- Covers the opening through which a vehicle's switchgear is wired and serviced.
- Opening: 356 mm wide and 110 mm high in an upright wall of 1.9 mm steel. Datum: its centre.
- The wall has four M4 threads, 188 mm to each side and 45 mm above and below the centre.
- An obstacle sensor just below reaches up to 60 mm under the centre and stands 2 mm off the wall. The wall's flat ends 77 mm above the centre.
- Devices inside come within 17 mm of the wall's outer face.
- It must need a tool to open. No pressure or water acts on it, only dust and hands.
- One per vehicle, 60 vehicles a year.

Nothing loads this cover, so a flat sheet is enough: 1.52 mm DC01, laser-cut and powder coated. Being flat, it takes no room from the devices behind.

The sensor limits the height. At 118 mm the hatch laps the opening by 4 mm above and below, and its lower edge clears the sensor by 1 mm. That is why the threads stand at the sides, where there is width to spare. At 396 mm it laps by 20 mm there, with 10 mm from each screw to the edge.

The holes are 5.2 mm for M4. Their 0.6 mm of float stays within that 1 mm of clearance. The long edges have no screw between the ends, so the hatch keeps out hands and coarse dust but isn't sealed. Corners have a 4 mm radius, and cut edges are broken by 0.3 mm.

CAD program (OpenSCAD, mm):

```openscad
// Tail hatch.

$fn = 96;

PANEL_T = 1.52;
LOOSE_4 = 5.2;  // clearance hole for an M4 thread, where the threads stand in a weldment
EDGE_BREAK = 0.3;  // on the cut edges of what is too long for the tumbler
HATCH_COVER = [396, 118];
HATCH_SCREWS = [376, 90];
BOTH = [-1, 1];
CORNER_R = 4;
eps = 0.01;

module corners(a, b) {
    for (i = BOTH, j = BOTH)
        translate([i * a / 2, j * b / 2])
            children();
}

module outline(inset = 0) {
    offset(r = CORNER_R - inset)
        square([HATCH_COVER[0] - 2 * CORNER_R, HATCH_COVER[1] - 2 * CORNER_R], center = true);
}

// A sheet with its cut edges broken on both faces.
module sheet(t, edge) {
    hull() {
        linear_extrude(t)
            outline(edge);
        translate([0, 0, edge])
            linear_extrude(t - 2 * edge)
                outline();
    }
}

difference() {
    sheet(PANEL_T, EDGE_BREAK);

    // Holes for screws stay square.
    corners(HATCH_SCREWS[0], HATCH_SCREWS[1])
        translate([0, 0, -eps])
            cylinder(d = LOOSE_4, h = PANEL_T + 2 * eps);
}
```
